- Idle link of a parallel gripper: it keeps a finger from tilting while a crank beside it does the driving. Two links hold each finger, one on either side.
- Pins: 8 mm hardened dowels, 70 mm apart, fixed in the links and turning in the finger and the gripper's head.
- The crank moves in the same plane. Its edge lies 7 mm from its own centre line, and that line comes within 14.8 mm of the link's at full opening.
- Load: up to 20 kN along the link, mostly as compression, when an object is clamped wide open at the finger's tips.
- Sludge, grit and hosing.
- Eight a year.

The crank limits the width. With its centre line 14.8 mm away and its edge at 7, a link 14 mm wide keeps 0.8 mm clear, so strength has to come from thickness and steel.

Plate of 7.94 mm in 42CrMo4, with a yield of 750 MPa, is enough. In compression, 20 kN gives 180 MPa in the shank and about 315 MPa where an 8 mm pin bears. If the load reverses, the 3 mm of metal on each side of a hole sees 420 MPa.

The shape is a straight bar with round ends, cut by laser. The holes are then reamed to 7.98 mm, so the pins press in tight and turn only in the thicker finger and head, where the bearing is longer. Tumbling breaks the edges and nickel plating protects them. The holes are plugged for the plating: 0.01 mm of nickel on their walls would narrow them by 0.02 mm, and the pins are already some 0.03 mm larger than their holes. Being flat and symmetrical, the link fits at all four places.

The model, in CadQuery:

```python
"""Jaw link."""

import cadquery as cq

T8 = 7.94
JAW_PIN = 8
JAW_LINK = 70
JAW_LINK_R = 7

LINK_PINS = [(0, 0), (JAW_LINK, 0)]

result = (
    cq.Workplane("XY")
    .center(JAW_LINK / 2, 0)
    .slot2D(JAW_LINK + 2 * JAW_LINK_R, 2 * JAW_LINK_R)
    .extrude(T8)
    .faces(">Z")
    .workplane(origin=(0, 0, T8))
    .pushPoints(LINK_PINS)
    .hole(JAW_PIN - 0.02)
)
```
